At the elbow of a wafer robot's arm, an air tube and four fine wires pass through a hollow steel post. They twist there at every stroke, and this part keeps them off the metal.

- Post: bore 15 mm. From its top face the bore runs 73 mm down, then widens in a funnel.
- The lines are in a braid 3.6 mm thick. They twist 122° either way and leave the top sideways, toward a clip.
- The post's top carries an M20 × 1 thread. A pulley with a 20 mm bore and a locknut are put on over the top after this part is in.
- A lid lies 9 mm above the post's top. The lines need most of that height.
- The part must stay in place by itself, without glue, and shed as few particles as possible: the robot works in ISO class 5 air.
- 600 a year, two in each robot.

Acetal is smooth and kind to moving lines, and a tube of this size is quickly turned from rod. The liner covers the full 73 mm of the bore, down to the funnel, so the braid touches no steel inside it.

Only the top 10 mm is a press fit, 15.08 mm in the 15 mm bore. The rest is 14.8 mm and slides in freely, so the long thin tube isn't forced along its whole length. A flange 1.5 mm thick stops it at the post's top and leaves 7.5 mm under the lid.

The flange is 18 mm across. That is wider than the bore but less than the core of the M20 × 1 thread, so pulley and locknut still pass over it.

The 11.8 mm bore leaves about 4 mm all round the braid, which can twist without being squeezed. Both mouths are rounded by 1 mm, because the lines bend over them.

The part in build123d (millimetres):

```python
"""Elbow liner."""

from collections import namedtuple
from functools import cache
from build123d import *

CLEARANCE = {2: 2.4, 3: 3.4, 4: 4.5, 5: 5.5, 8: 9}
Locknut = namedtuple("Locknut", "name m pitch outside height face grams")
ELBOW_LOCKNUT = Locknut("KM4", 20, 1, 32, 6, 26, 19)
TEETH_W = 11
Liner = namedtuple("Liner", "seat outside bore flange")
POST_LINER = Liner(15, 14.8, 11.8, 18)
LINER_GRIP = 10
LINER_PRESS = 0.08
LINER_FLANGE_T = 1.5
LINER_MOUTH = 1
UPPER_Z = 768
FORE_Z = 822
LINK_BELT_Z = 15
POST_SEAT = 4
SLEEVE_Z = 13
POST_FUNNEL = 3
POST_WAY_H = 5
FLIP = Rot(180, 0, 0)
ON_FACE = (Align.CENTER, Align.CENTER, Align.MIN)
IN_FACE = (Align.CENTER, Align.CENTER, Align.MAX)
CUT = Mode.SUBTRACT


def from_below(points, z=0):
    return [Pos(x, y, z) * FLIP for x, y in points]


def drill(places, d, depth):
    """Holes into the face at each place; a tapped one has its thread's size."""
    with Locations(*places):
        Cylinder(d / 2, depth, align=IN_FACE, mode=CUT)


def disc(d, z0, z1, at=(0, 0), mode=Mode.ADD):
    with Locations((*at, z0)):
        Cylinder(d / 2, z1 - z0, align=ON_FACE, mode=mode)


def turned(*steps, z=0, mode=Mode.ADD):
    """A round body from z upward; each step is (diameter, height at which it ends)."""
    points = [(0, z)]
    for d, top in steps:
        points += [(d / 2, points[-1][1]), (d / 2, top)]
    with BuildSketch(Plane.XZ) as half:
        Polygon(*points, (0, points[-1][1]), align=None)
    revolve(half.sketch, Axis.Z, mode=mode)


def liner(size, length, screws=()):
    """Pressed in as far as its flange, at z = 0; both mouths are rounded for the lines"""
    with BuildPart() as p:
        turned((size.outside, -LINER_GRIP), (size.seat + LINER_PRESS, 0), (size.flange, LINER_FLANGE_T), z=-length)
        disc(size.bore, -length, LINER_FLANGE_T, mode=CUT)
        fillet(p.edges().filter_by(GeomType.CIRCLE).group_by(SortBy.RADIUS)[0], LINER_MOUTH)
        if screws:
            drill(from_below(screws), CLEARANCE[3], LINER_FLANGE_T)
    return p.part


ELBOW_SPAN = FORE_Z - UPPER_Z - SLEEVE_Z  # over both bearings
ELBOW_SUN_TOP = LINK_BELT_Z - 1 + TEETH_W
RING_Z = SLEEVE_Z - POST_SEAT  # of the lower bearing on its post
ELBOW_POST_H = RING_Z + ELBOW_SPAN + ELBOW_SUN_TOP + ELBOW_LOCKNUT.height


@cache
def make_elbow_liner():
    return liner(POST_LINER, ELBOW_POST_H - POST_WAY_H - POST_FUNNEL)


result = make_elbow_liner()
```
